On the middle stage of a robot arm, a belt clamp on its bracket travels up and down beside the stage, and this guard shields its path from a loose hose; one is fitted to each of 400 robots a year. It is held on the outer edges of two 10 mm end plates by M4 threads 605 mm apart. With the line through the threads as datum, those edges run from 23 mm on one side to 25 mm on the other, the bracket reaches 19 mm toward that second side and stays 38 mm behind the edges, and the 28 mm hose rolls past 42 mm away on the same side; the stage accelerates at 20 m/s² along its length.

The span is the difficulty: 605 mm between only two screws. A flat strip 54 mm wide and 1.5 mm thick would ring at about 10 Hz, and every stroke of the arm would set it off. A 50 mm fold along one edge makes it more than a thousand times stiffer.

The fold goes on the hose's side and turns inward. There it also closes the gap through which the hose could reach the moving bracket, and this sets its depth. For stiffness alone 26 mm would do, but such a fold would end 12 mm short of the bracket and leave 46 mm to the flank of the next stage, which carries the bracket, so the 28 mm hose could slip in. At 50 mm the fold leaves 22 mm, too narrow for the hose, and runs 8 mm clear of the bracket. It passes 2 mm outside the end plates and leaves about 14 mm to the hose.

DC01 sheet, laser-cut, with one bend and powder coat, is enough. The guard is 615 mm long and ends flush with the outer faces of the end plates. It weighs about 0.76 kg, so at 20 m/s² plus gravity each of its two M4 screws carries about 11 N, very little for an M4.

The part in build123d (millimetres):

```python
"""Runner guard. The line through the threads lies at x = 35 and the end plates' outer edges at y = 96.
The hose is on the +x side, +y points away from the stage, and z runs along it from midway between the threads."""

import math
from build123d import *

CLEAR = {3: 3.4, 4: 4.5, 5: 5.5, 6: 6.6, 8: 9, 10: 11}
STAGE_Z = ((312, 897), (260, 855), (335, 744))
END_T = 10
GUARD_V = 96
RUNNER_GUARD_X = 35
Y = Vector(0, 1, 0)
CUT = Mode.SUBTRACT


def rounds(points, way, d, length, mode=Mode.ADD):
    add([Solid.make_cylinder(d / 2, length, Plane(p, z_dir=way)) for p in points], mode=mode)


def holes(points, way, d, depth):
    rounds(points, way, d, depth, CUT)


def on(axis, at, points):
    """Points of a sketch across an axis, in space."""
    return [Vector({"X": (at, p[0], p[1]), "Y": (p[0], at, p[1]), "Z": (p[0], p[1], at)}[axis]) for p in points]


def folded(t, inside, *panels, radius=None):
    """Bent sheet from the sharp-cornered panels of one skin. The metal lies toward inside from the first.
    A panel hangs by a bend on the first earlier one whose edge it shares; other shared edges are seams."""
    radius = radius or t
    faces = [Face(Wire.make_polygon(p)) for p in panels]
    normal = faces[0].normal_at()
    metal, bends, trims = [normal * math.copysign(1, normal.dot(inside))], [], [[] for _ in faces]
    for k, child in enumerate(faces[1:], 1):
        for j, parent in enumerate(faces[:k]):
            for mine, theirs in ((e, f) for e in child.edges() for f in parent.edges()):
                start, along = mine @ 0, mine % 0
                span = sorted((theirs @ end - start).dot(along) for end in (0, 1))
                if max((theirs @ end - start).cross(along).length for end in (0, 1)) > 1e-4 or min(span[1], mine.length) - max(span[0], 0) < 1:
                    continue
                into, back = (f.normal_at().cross(along) for f in (child, parent))
                into, back = (d if f.is_inside(e @ 0.5 + d * 0.1) else -d for f, e, d in ((child, mine, into), (parent, theirs, back)))
                angle, hinge = (-back).get_angle(into), (-back).cross(into).normalized()
                half = math.tan(math.radians(angle / 2))
                if len(metal) == k:
                    metal.append(metal[j].rotate(Axis((0, 0, 0), hinge), angle))
                    outer = into.dot(metal[j]) > 0
                    cut = (radius + t * outer) * half
                    bends.append((j, k, start + back * cut, start + into * cut, along, hinge, angle, radius + t if outer else -radius))
                else:
                    cut = t * half + 0.2
                for n, edge, d in ((k, mine, into), (j, theirs, back)):
                    a, b = edge @ 0 - (edge % 0) * 3 * cut, edge @ 1 + (edge % 0) * 3 * cut
                    trims[n].append(Face(Wire.make_polygon([a - d, b - d, b + d * cut, a + d * cut])))
    faces = [max(f.cut(*cuts).faces(), key=lambda g: g.area) if cuts else f for f, cuts in zip(faces, trims)]
    solids = [Solid.extrude(f, m * t) for f, m in zip(faces, metal)]
    for j, k, here, there, along, hinge, angle, centre in bends:
        spans = [[(Vector(v) - p).dot(along) for v in faces[n].vertices() if (Vector(v) - p).cross(along).length < 1e-4] for n, p in ((j, here), (k, there))]
        a, b = here + along * max(map(min, spans)), here + along * min(map(max, spans))
        solids.append(Solid.revolve(Face(Wire.make_polygon([a, b, b + metal[j] * t, a + metal[j] * t])), angle, Axis(here + metal[j] * centre, hinge)))
    add(solids[0].fuse(*solids[1:]).clean())


def channel(axis, start, end, line, base=0):
    """The panels of a bent section that runs along an axis, the base first."""
    panels = [[*on(axis, start, (a, b)), *on(axis, end, (b, a))] for a, b in zip(line, line[1:])]
    return panels[base::-1] + panels[base + 1:]


k = 1
x0 = 8
x1 = 62
screw_x = RUNNER_GUARD_X
fold = 50  # leaves 22 mm to the next stage's flank, too narrow for the 28 mm hose

reach = (STAGE_Z[k][1] - STAGE_Z[k][0] + END_T) / 2
with BuildPart() as sheet:
    folded(1.5, Y, *channel("Z", -reach - END_T / 2, reach + END_T / 2, [(x0, GUARD_V), (x1, GUARD_V), (x1, GUARD_V - fold)]))
    holes([(screw_x, GUARD_V, way * reach) for way in (-1, 1)], Y, CLEAR[4], 1.5)

result = sheet.part
```
